A small rescue boat needs a cross frame that keeps its thin hull in shape and separates the foredeck space from the battery bay. Measured from the centre plane and the hull's base line, the inside of the skin at the frame's front face runs from height 15.2 mm at the keel to 150.3 mm out at height 111.1, then straight towards 155.7 mm out at 162, where the deck's underside lies, but from height 152 it curls outboard into the hull's flange on an 11 mm radius; the keel is rounded to 13 mm and the chines to 6 mm, two spray rails a side leave hollows in the skin, 38 and 91 mm out and up to 3.3 mm deep, and the hull widens going aft. Three leads of up to 4 mm pass at height 125, one 95 mm to port and two 95 and 112 mm to starboard, a hand must reach nuts under the deck 28 to 55 mm ahead, and bilge water must get through; 200 are needed a year.

The frame has to follow the hull's section and let a hand, three leads and water through. That is a flat shape, so I cut it from 3 mm ASA sheet on the laser.

The outline stays 0.1 mm inside the skin's straight runs and under the deck. It bridges the rails' hollows and the curl at the flange, which leaves gaps of up to about 3.4 mm in the hollows and 4 mm at the top corners. The adhesive fills only 3 mm, so the bond may break off there; the rest of the edge holds the frame, which has openings anyway and need not seal. I take it at the front face: the hull widens aft, so the plate's back face is clear too.

The hand hole is 160 x 70 mm with 25 mm corners, centred at height 112. It leaves about 15 mm of plate under the deck and 18 mm towards the bottom. The leads get 8 mm holes, twice the thickest lead, with at least 9 mm of plate between neighbouring openings. A 12 mm hole at height 32 passes the bilge water. About 8 mm of plate remains below it, so a little water stays behind.

The model, in CadQuery:

```python
"""Fore bulkhead, lying on its front face: X runs to starboard from the centre plane, Y up from the base line, Z aft.
The hull's functions below use x aft, y to starboard and z up."""

import math
import cadquery as cq

WALL = 3
FLANGE_Z = 159
FLARE = 6
KEEL_R = 16
CHINE_R = 9
STATION_0, STATION_STEP = 20, 80
LINES = [(188, 30, 221), (121, 66, 177), (81, 97, 153), (49, 122, 132), (24, 141, 118), (11, 154, 109), (2, 162, 102), (-2, 167, 97),
         (-3, 168, 94), (1, 168, 92), (9, 168, 91), (14, 168, 92), (19, 168, 97), (24, 168, 102), (29, 168, 107), (34, 168, 112)]
GLUE = 0.1  # the thinnest glue line; the methacrylate fills up to 3 where the formed wall is thinner
FRAME_T = 3
FORE_BULKHEAD_X = 420
FORE_LEADS = (-95, 95, 112)
FORE_LEAD_Z = 125


def lines_at(x):
    """Keel height, chine half-breadth and chine height on fair curves that follow the stations closely, not exactly."""
    u = (x - STATION_0) / STATION_STEP
    k = min(max(int(u), 0), len(LINES) - 2)
    t = u - k
    rows = [[2 * a - b for a, b in zip(*LINES[:2])], *LINES, [2 * b - a for a, b in zip(*LINES[-2:])]][k:k + 4]
    weights = ((1 - t) ** 3, 3 * t ** 3 - 6 * t ** 2 + 4, -3 * t ** 3 + 3 * t ** 2 + 3 * t + 1, t ** 3)
    return [sum(w * row[i] for w, row in zip(weights, rows)) / 6 for i in range(3)]


def vee(x, inset):
    """Keel height, slope of the bottom and the chine, so far inside the skin."""
    keel, y, z = lines_at(x)
    dk, dy, dz = (b - a for a, b in zip(lines_at(x - 0.5), lines_at(x + 0.5)))
    rise, flare = math.atan2(z - keel, y), math.tan(math.radians(FLARE))
    s, c = math.sin(rise), math.cos(rise)
    low = keel + inset * math.hypot(1, dk * c) / c
    slope = (z + inset * math.hypot(1, dz * c - dy * s) / c - low) / y
    side = (y - inset * math.hypot(1, dy - dz * flare) + (low - z) * flare) / (1 - slope * flare)
    return low, slope, side, low + slope * side


def station(x, inset, top=250):
    low, _, y, z = vee(x, inset)
    sheer = y + (top - z) * math.tan(math.radians(FLARE))
    return [(sheer, top), (y, z), (0, low), (-y, z), (-sheer, top)]


inset = WALL + GLUE

part = (
    cq.Workplane("XY")
    .polyline(station(FORE_BULKHEAD_X, inset, FLANGE_Z + WALL - GLUE))
    .close()
    .extrude(FRAME_T)
    .edges("|Z").edges(">>Y[-2]").fillet(CHINE_R - inset)
    .edges("|Z").edges("<Y").fillet(KEEL_R - inset)
)

holes = (
    cq.Workplane("XY")
    .pushPoints([(y, FORE_LEAD_Z) for y in FORE_LEADS])
    .circle(4)
    .extrude(FRAME_T)
    .pushPoints([(0, 32)])
    .circle(6)
    .extrude(FRAME_T)
)

# A hand hole, for the nuts under the foredeck
hand_hole = (
    cq.Workplane("XY", origin=(0, 112, 0))
    .rect(160, 70)
    .extrude(FRAME_T)
    .edges("|Z")
    .fillet(25)
)

result = part.cut(holes).cut(hand_hole)
```
